Please design the fixed foot of a swivel bench vise. The vise body turns on it, and a ring inside it clamps the body at any angle.

Heights are from the bench, radii from the swivel axis.

- Bench: four M12 bolts on a 115 mm square, put in from above. Head and washer are 10 mm high.
- Body: a flat flange, 133 mm across, rests at height 35. Its 111.6 mm spigot reaches down to 31 and must turn freely. A shelf sweeps round at height 35, out to radius 90, over the bolts.
- Lock ring: comes in from below, 122 mm across, and fills heights 11 to 29. Its cone, 30° from the axis, narrows upward from 122 mm at height 21.3 to 113.2 mm at 29. It drops 0.6 mm when slack.

The ring pulls up with 3.1 kN and the joint holds 60 Nm. The anvil above may press down with 1,500 N. Workshop air, oil and filings. 5,000 a year.

The base is mostly squeezed between body and bench, and the lock's pull is modest, so grey iron is enough. It is sand cast, parted at the sole. The ring flares from 65 mm radius near the top to 74.5 mm at the bench, which lets it draw from the sand and widens its stand.

Sole, cone and bore are turned. The lip's bore is 112 mm, 0.4 mm over the spigot. Below it the 30° seat opens to 125 mm, so the 122 mm lock ring enters with 1.5 mm all round. The top rim is faced at 35 mm and is about 8 mm wide.

Four lugs carry 15 mm holes. Their milled seats are at 20 mm, which leaves 15 mm under the sweeping shelf: enough for a bolt head and washer, but not for a nut with a bolt end. A scoop 28 mm across at its floor makes room for each head and still leaves about 5 mm of ring wall.

The model, in CadQuery:

```python
"""Base."""

from math import cos, hypot, radians, sin, sqrt, tan
import cadquery as cq

SMALL_R = 1.5
STOCK = 2
FAR = 200  # reach of a cut that runs right through
BASE_H = 35
BASE_R = 74.5
RIM_R = 65
BOLT_SQUARE, BOLT_HOLE, BOLT_MOUTH = 115, 15, 16.5  # for four M12 bench bolts, put in heads up so that the shelf swings over them
BOLT_R = BOLT_SQUARE / sqrt(2)
LUG_H, LUG_R, LUG_DRAFT, LUG_FLANK, LUG_BLEND = 19, 14.5, 4, 22, 25
SEAT_H, SEAT_D, SCOOP_R, SCOOP_DRAFT = 20, 23, 14, 10
BASE_WALL, LIP_Z, LIP_BORE, RECESS_D = 6, 30, 112, 125
CONE_ANGLE = 30  # the seat of the lock ring, under the lip, from the axis; it is left dry
CONE_SLOPE = tan(radians(CONE_ANGLE))
RECESS_Z = LIP_Z - (RECESS_D - LIP_BORE) / 2 / CONE_SLOPE
RING_Z = 11


def base_plan(z):
    """The ring with its four lugs at height z."""
    ring = BASE_R - (BASE_R - RIM_R) * z / BASE_H
    tip, flank = LUG_R - z * tan(radians(LUG_DRAFT)), radians(LUG_FLANK)
    nx, ny = sin(flank), cos(flank)  # square to the flank of a lug that points along x

    # centre of the blend between flank and ring
    across = BOLT_R * nx + tip + LUG_BLEND
    along = sqrt((ring + LUG_BLEND) ** 2 - across**2)
    cx, cy = across * nx + along * ny, across * ny - along * nx
    ux, uy = cx / (ring + LUG_BLEND), cy / (ring + LUG_BLEND)
    mid = LUG_BLEND / hypot(ux + nx, uy + ny)

    on_ring = (ring * ux, ring * uy)
    on_blend = (cx - mid * (ux + nx), cy - mid * (uy + ny))
    on_flank = (cx - LUG_BLEND * nx, cy - LUG_BLEND * ny)
    on_tip = (BOLT_R + tip * nx, tip * ny)

    def turned(point, angle, side=1):
        x, y = point[0], side * point[1]
        a = radians(angle)
        return (x * cos(a) - y * sin(a), x * sin(a) + y * cos(a))

    plan = cq.Workplane("XY", origin=(0, 0, z)).moveTo(*turned(on_ring, 45, -1))
    for angle in (45, 135, 225, 315):
        plan = (
            plan.threePointArc(turned(on_blend, angle, -1), turned(on_flank, angle, -1))
            .lineTo(*turned(on_tip, angle, -1))
            .threePointArc(turned((BOLT_R + tip, 0), angle), turned(on_tip, angle))
            .lineTo(*turned(on_flank, angle))
            .threePointArc(turned(on_blend, angle), turned(on_ring, angle))
            .threePointArc(turned((ring, 0), angle + 45), turned(on_ring, angle + 90, -1))
        )
    return plan.close().val()


def cone_r(z):
    """The radius at height z of the cone on which the lock ring meets the base."""
    return LIP_BORE / 2 + (LIP_Z - z) * CONE_SLOPE


def turned_profile(*corners):
    """The solid of revolution about z through corners (r, z)."""
    return cq.Workplane("XZ").polyline(corners).close().revolve(360, (0, 0, 0), (0, 1, 0))


def base_core():
    """The flared hollow under the lip."""
    mouth, bore = BASE_R - BASE_WALL, LIP_BORE / 2 - STOCK
    return turned_profile((0, -STOCK), (mouth, -STOCK), (cone_r(RING_Z) - STOCK, RING_Z - 1), (bore, LIP_Z - 1),
                          (bore - 0.5, BASE_H + STOCK), (0, BASE_H + STOCK))


def bolt_cones(r1, r2, height, z):
    """A cone at each bolt, standing on height z."""
    cone = cq.Solid.makeCone(r1, r2, height)
    return (
        cq.Workplane("XY", origin=(0, 0, z))
        .polarArray(BOLT_R, 45, 360, 4)
        .eachpoint(lambda loc: cone.moved(loc), useLocalCoordinates=True)
    )


def base_casting():
    top = BASE_H + STOCK
    # rim, slope of the gussets, top of the lugs
    profile = (
        cq.Sketch()
        .polygon([(0, -STOCK), (FAR, -STOCK), (FAR, LUG_H), (BOLT_R, LUG_H), (RIM_R - STOCK - 1, top), (0, top), (0, -STOCK)])
        .vertices(cq.selectors.NearestToPointSelector((BOLT_R, LUG_H, 0)))
        .fillet(10)
    )
    envelope = cq.Workplane("XZ").placeSketch(profile).revolve(360, (0, 0, 0), (0, 1, 0))
    lug_tip = (BOLT_R + LUG_R) / sqrt(2)
    return (
        cq.Workplane(obj=cq.Solid.makeLoft([base_plan(-STOCK), base_plan(top + 1)], True))
        .intersect(envelope)
        .edges(cq.selectors.NearestToPointSelector((lug_tip, lug_tip, LUG_H)))
        .fillet(SMALL_R)
        .cut(base_core())
        # room for the bolt heads
        .cut(bolt_cones(SCOOP_R, SCOOP_R + BASE_H * tan(radians(SCOOP_DRAFT)), BASE_H, LUG_H))
        # raised bolt seats
        .union(bolt_cones(SEAT_D / 2 + 0.5, SEAT_D / 2 - 0.5, SEAT_H - LUG_H + 2 * STOCK, LUG_H - STOCK))
    )


# recess, conical seat and bore of the lip
recess = turned_profile((0, 0), (RECESS_D / 2, 0), (RECESS_D / 2, RECESS_Z), (LIP_BORE / 2, LIP_Z), (LIP_BORE / 2, BASE_H), (0, BASE_H))

result = (
    base_casting()
    .intersect(cq.Workplane("XY").box(FAR, FAR, BASE_H, centered=(True, True, False)))
    .cut(recess)
    .copyWorkplane(cq.Workplane("XY", origin=(0, 0, SEAT_H)))
    .polarArray(BOLT_R, 45, 360, 4)
    .circle(SEAT_D / 2 + 0.5)
    .cutBlind(2 * STOCK)
    .polarArray(BOLT_R, 45, 360, 4)
    .cskHole(BOLT_HOLE, BOLT_MOUTH, 90)
)
```
